A blast shield leans over a flail rotor, and trusses on its back stiffen it. This is the long outer member of an end truss. 8 a year, two per machine.

- It runs parallel to the shield, its axis 290 mm from the middle of the shield's plate.
- Datum: the point where its axis meets the roof of the belt housing below. The roof lies at 34.6° to the axis and is 152 mm wide; the member is welded down on it.
- 1,420 mm further up, a second member of the same section folds toward the shield by 43°.
- Between it and the shield, 40 mm posts meet it at 525, 955 and 1,385, and braces at about 582 and 1,327.
- Load: 15 kN square to the shield at the upper end, either way.
- Mud, stones, weather; all joints welded.

The load bends the truss by 15 kN × 0.895 m = 13.4 kN·m at the first post. Divided by the 290 mm between chord and shield, this member carries 46 kN, as tension or compression.

Square tube of S355, 40 × 40 × 4 mm, has about 535 mm², so this force alone gives 87 MPa. But a brace meets the tube 57 mm beyond the first post, and between the two the tube also carries the 15 kN sideways. That bends it by up to 15 kN × 57 mm = 0.86 kN·m, which adds 156 MPa at a section modulus of 5,500 mm³. The sum there, 243 MPa at most, stays below the 355 MPa at which S355 yields. The longest free length, 525 mm from foot to first post, is only 36 times the radius of gyration, so buckling doesn't govern. Flat sides also let posts and braces of equal width butt on with plain saw cuts; round tube would need a shaped end on every one.

Both ends are mitred on the saw. The foot is cut 55.4° from square to lie flat on the housing's roof, which gives a long seam. The upper end is cut at 21.5°, half the fold, so that it matches the next member. The cuts also leave no open end for mud. The tube needs no other work.

The part in FreeCAD (millimetres):

```python
"""Outer chord."""

from math import atan2, cos, degrees, dist, radians, sin, tan
import FreeCAD as App
import Part
from FreeCAD import Vector


def polar(p, length, angle):
    return p[0] + length * cos(radians(angle)), p[1] + length * sin(radians(angle))


def heading(p, q):
    return degrees(atan2(q[1] - p[1], q[0] - p[0]))


def crossing(p, angle, q, other):
    """Where the line through p at angle meets the line through q at the other angle."""
    return polar(p, dist(p, q) * sin(radians(other - heading(p, q))) / sin(radians(other - angle)), angle)


HEAD_CORNER = (3920, 890)
CREST = (4500, 945)
SHIELD_AT = (4535, 995)
SHIELD_WAY = 40


def on_shield(u, v=0):
    """u runs up the shield's underside, v square to it toward the trusses."""
    return polar(polar(SHIELD_AT, u, SHIELD_WAY), v, SHIELD_WAY + 90)


TRUSS = 40
TRUSS_WALL = 4
CHORD_V = 295
TRUSS_KNEE = 910
TOP_CHORD_DIP = 43


def rounded_bar(w, radius, z, height):
    bar = Part.makeBox(w, w, height, Vector(-w / 2, -w / 2, z))
    corners = [e for e in bar.Edges if e.BoundBox.ZLength > height / 2]
    return bar.makeFillet(radius, corners)


def box_section(w, wall, z, height):
    outer = rounded_bar(w, 2 * wall, z, height)
    return outer.cut(rounded_bar(w - 2 * wall, wall, z, height))


CHORD_FOOT = crossing(on_shield(0, CHORD_V), SHIELD_WAY, HEAD_CORNER, heading(HEAD_CORNER, CREST))
CHORD_KNEE = on_shield(TRUSS_KNEE, CHORD_V)

# length along Z, mitre at its start, mitre at its end; X is the member's upper side
length = dist(CHORD_FOOT, CHORD_KNEE)
start = SHIELD_WAY - heading(HEAD_CORNER, CREST) - 90
end = TOP_CHORD_DIP / 2

tube = box_section(TRUSS, TRUSS_WALL, -TRUSS, length + 2 * TRUSS)

# side view of the member between its two mitres
start_rise = TRUSS * tan(radians(start))
end_rise = TRUSS * tan(radians(end))
side = Part.makePolygon([
    Vector(-TRUSS, -TRUSS, -start_rise),
    Vector(TRUSS, -TRUSS, start_rise),
    Vector(TRUSS, -TRUSS, length + end_rise),
    Vector(-TRUSS, -TRUSS, length - end_rise),
    Vector(-TRUSS, -TRUSS, -start_rise),
])
between_mitres = Part.Face(side).extrude(Vector(0, 2 * TRUSS, 0))

result = tube.common(between_mitres)
Part.show(result)
```
